Four of these hang the outlet flaps of a pool robot, so we need 240,000 a year, pushed in by thumb. Measure inward from the outer face of the cheek that each one passes through. The cheek is 3 mm thick and has a 3.5 mm hole in which the pin turns. The flap's end face is at 3.8 mm. Its hole is 2.8 mm across and 5 mm deep, and opens into a pocket 3.5 mm across that ends at 11.6 mm. The flap can slide 0.8 mm sideways; even then the pin must not stand out of the cheek by more than 1 mm, where it would catch on things, and it must not work loose. The flap swings through 70° at most, in water with sand in it. When it hits its stop, each pin takes about 12 N sideways.

At 240,000 a year and thumb pressure, this should be one small moulding that snaps in. Acetal slides well in wet plastic and springs back.

The journal is 3.2 mm across and 3.8 mm long: it reaches from the cheek's outer face to the flap and leaves 0.3 mm of play for sand. A 2.6 mm neck enters the flap. The barb starts at 9.0 mm, 0.2 mm past the end of the hole, and the pin ends at 11 mm, inside the pocket.

The barb measures 3.4 mm, so each leg springs in by 0.3 mm to pass the 2.8 mm hole. The 1 mm slit allows 0.5. It starts 5 mm in, so the neck is still solid where it leaves the journal. There 12 N on a lever of 2.3 mm makes 16 N/mm², against some 60 that acetal stands.

The mould parts along the axis through both barbs, and its halves form the slit without a slide. The gate is on the outer end.

The model, in CadQuery:

```python
"""Flap pin."""

import cadquery as cq

FRAME_Y, CHEEK = 43.5, 3.5
FLAP_PIN_D, FLAP_PLAY = 3.2, 0.3
FLAP_NECK, FLAP_NECK_L, FLAP_BARB = 2.6, 5, 3.4  # the pin's split end
FLAP_HUB = FRAME_Y - CHEEK - FLAP_PLAY


def barb(neck, overall, z, length):
    """The head of a split pin, from z down. It stands out only along y, the way that the legs spring."""
    return (
        cq.Workplane("XY", origin=(0, 0, z))
        .slot2D(overall, neck, 90)
        .workplane(offset=-0.5)
        .slot2D(overall, neck, 90)
        .workplane(offset=0.5 - length)
        .slot2D(neck - 0.1, neck - 0.3, 90)
        .loft(ruled=True)
    )


journal = FRAME_Y - FLAP_HUB
grip = journal + FLAP_NECK_L + 0.2
pin = (
    cq.Workplane("XY")
    .circle(FLAP_PIN_D / 2)
    .extrude(-journal)
    .faces(">Z")
    .edges()
    .chamfer(0.3)
)
pin = pin.union(cq.Workplane("XY").circle(FLAP_NECK / 2).extrude(-grip))
pin = pin.union(barb(FLAP_NECK, FLAP_BARB, -grip, 2))
pin = pin.cut(
    cq.Workplane("XY", origin=(0, 0, 4 - grip)).rect(2 * FLAP_PIN_D, 1).extrude(-8)
)

result = pin
```
